- Main guide of one jaw in a small parallel gripper. It also carries the pin that links this jaw to a centring lever.
- All distances run from the jaw carrier's outer face toward the body, in mm.
- Carrier: 6 thick, hole 3.00 dia.; the rod must sit fast and square in it.
- Two oil-filled bushes, bore 3.00. With the jaw open they span 10.6 to 32.4; the carrier then moves 4.5 inward.
- Opposite jaw plate, when both are shut: at 34.0. Its carrier then starts at 28.0, and has a 3.6 dia. hole for this rod's end.
- Linking pin: M1.6 stud 2.4 long, shoulder 2.97 dia., at 19.25, pointing straight down; its shoulder sits 1.0 below the rod's axis.
- Crash load: about 90 N·mm of bending where the pin sits.
- Quantity: 400 a year.

One rod has to hold tight at one end and slide over the rest. The first 5.5 mm are ground to 3.02 for a press fit in the carrier, and the remainder to 2.98 to run in the bushes. At 32.5 mm long it still reaches through the far bush when the jaw is open, and it clears the opposite jaw when shut.

A flat 4 mm long, 1 mm below the axis, gives the pin's shoulder a square seat. The M1.6 hole goes right through. This is the weakest section, with a modulus of about 0.6 mm³, so 90 N·mm gives 150 MPa.

The rod is cut from drawn 420 bar. The flat and thread are made while it is soft; then it is hardened, tempered tough and ground. The free end has a 0.5 mm long taper to find the bushes.

CAD program (build123d, mm):

```python
"""Drive rod. It is pressed in flush with the carrier's outer face, clocked by its flat, which looks down and seats the drive pin.
Here z runs along the rod from that face, and +y is down."""

from build123d import *

TIGHT = 0.02  # press fits of pins, rods and bushes, onto the shaft
LEAD = 0.3  # lead-in of bores and spigots
M16 = 1.6
STROKE = 4.5  # each jaw
BODY_L = 22
DRIVE_ROD_D = 3
DRIVE_ROD_L = 32.5
DRIVE_PLAY = 0.02
ROD_SEAT, ROD_END, ROD_TAPER = 5.7, 0.2, 0.5
FLAT_AT, FLAT_L = 1, 4  # the drive pin's seat on the rod: its distance from the axis, and its length
CARRIER_T = 6
FACE_Y = BODY_L / 2 + STROKE + CARRIER_T  # where carrier and jaw meet
DRIVE_PIN_AT = FACE_Y - STROKE / 2  # from the carrier's outer face


def across(y):
    """The plane parallel to XZ at y; it looks toward -y."""
    return Plane.XZ.offset(-y)


def drive_rod_profile():
    """The outline (r, z) from its seated end."""
    seat, run = (DRIVE_ROD_D + TIGHT) / 2, (DRIVE_ROD_D - DRIVE_PLAY) / 2
    return [(seat - ROD_END, 0), (seat, ROD_END), (seat, ROD_SEAT - ROD_END), (run, ROD_SEAT), (run, DRIVE_ROD_L - ROD_TAPER), (run - LEAD, DRIVE_ROD_L)]


with BuildPart() as rod:
    with BuildSketch(Plane.XZ):
        Polygon((0, 0), *drive_rod_profile(), (0, DRIVE_ROD_L), align=None)
    revolve(axis=Axis.Z)
    with BuildSketch(across(FLAT_AT)), Locations((0, DRIVE_PIN_AT)):
        Rectangle(2 * DRIVE_ROD_D, FLAT_L)
    extrude(amount=-DRIVE_ROD_D, mode=Mode.SUBTRACT)
    with Locations(across(0)), Locations((0, DRIVE_PIN_AT)):
        Cylinder(M16 / 2, 2 * DRIVE_ROD_D, mode=Mode.SUBTRACT)

result = rod.part
```
